A rinse sink in a solvent bench needs a loose lid that keeps vapour in and dirt out when the sink is not in use. One person puts it on and takes it off with gloved hands.

- Datum: centre of the sink, at its rim.
- Rim: 434 mm wide and 424 mm front to back outside, with 1.5 mm walls, level, standing 10 mm above a flat deck.
- The lid must find its place without care and not slide off when knocked.
- A knob with an M4 thread and a 14 mm foot is fitted to it. It screws onto a self-clinching M4 stud, which is pressed into the lid from below and needs a 4 mm hole.
- A hatch in the deck, whose edge is 304 mm to the left, must open with the lid on. The bench's side wall is 311 mm to the right.
- Acetone, isopropanol and NMP wet its underside, 15 to 35 °C.
- Make 40 a year.

The lid rests flat on the rim, and sloping lips on all four sides centre it. It is 1.5 mm 316L, laser cut, bent and electropolished, and weighs 2.7 kg.

The flat part is 438 x 428 mm, so the lid has 2 mm of play on each side before a lip meets the wall. The lips slope down at 30 degrees and guide the lid on when it is set down a little off centre. They are 18 mm long and drop 9.3 mm, which leaves 0.7 mm above the deck. At 20 mm they would touch the deck and hold the lid off the rim. Their ends are mitred so that they do not collide at the corners. Mitres alone would leave eight sharp points of 49 degrees, which can cut a glove and the hand in it, so each is rounded to a 3 mm radius.

Fingers cannot get under a lip with 0.7 mm below it, so the knob raises the lid first. Its stud goes in a 4 mm hole near the front left corner, 195 mm and 170 mm from the centre. Lifting there tips the lid with about half its weight, and the other hand takes a lip.

The model, in CadQuery:

```python
"""Cover. The origin is the centre of its top face, 1.5 mm above the sink's rim; the front is at -Y."""

from math import cos, radians
import cadquery as cq

SHEET = 1.5
BEND_R = 2
SINK = (434, 424)
COVER, LIP, LIP_ANGLE = (SINK[0] + 4, SINK[1] + 4), 18, 30
TIP_R = 3  # rounds the lips' points, which would cut a glove
KNOB_AT = (-195, -170)

# Four flared lips centre it on the sink's curb, and overlap the opening by 20
part = cq.Workplane("XY").rect(*COVER).extrude(-SHEET)
for i in range(4):
    reach, half = COVER[i % 2] / 2, COVER[1 - i % 2] / 2 - 1
    bend, mitre = (reach, 0, -SHEET - BEND_R), half + LIP * cos(radians(LIP_ANGLE))
    curve = (
        cq.Workplane("YZ", origin=bend)
        .center(0, BEND_R + SHEET / 2)
        .rect(2 * half, SHEET)
        .revolve(LIP_ANGLE, (0, -BEND_R - SHEET / 2), (1, -BEND_R - SHEET / 2))
    )
    lip = (
        cq.Workplane("XY", origin=bend)
        .transformed(rotate=(0, LIP_ANGLE, 0))
        .workplane(offset=BEND_R)
        .polyline([(0, -half), (LIP, -mitre), (LIP, mitre), (0, half)])
        .close()
        .extrude(SHEET)
        .faces(">X")
        .edges("#Y")
        .fillet(TIP_R)
    )
    part = part.union(curve.union(lip).rotate((0, 0, 0), (0, 0, 1), 90 * i))

result = part.faces(">Z").workplane(origin=(0, 0, 0)).pushPoints([KNOB_AT]).hole(4)
```
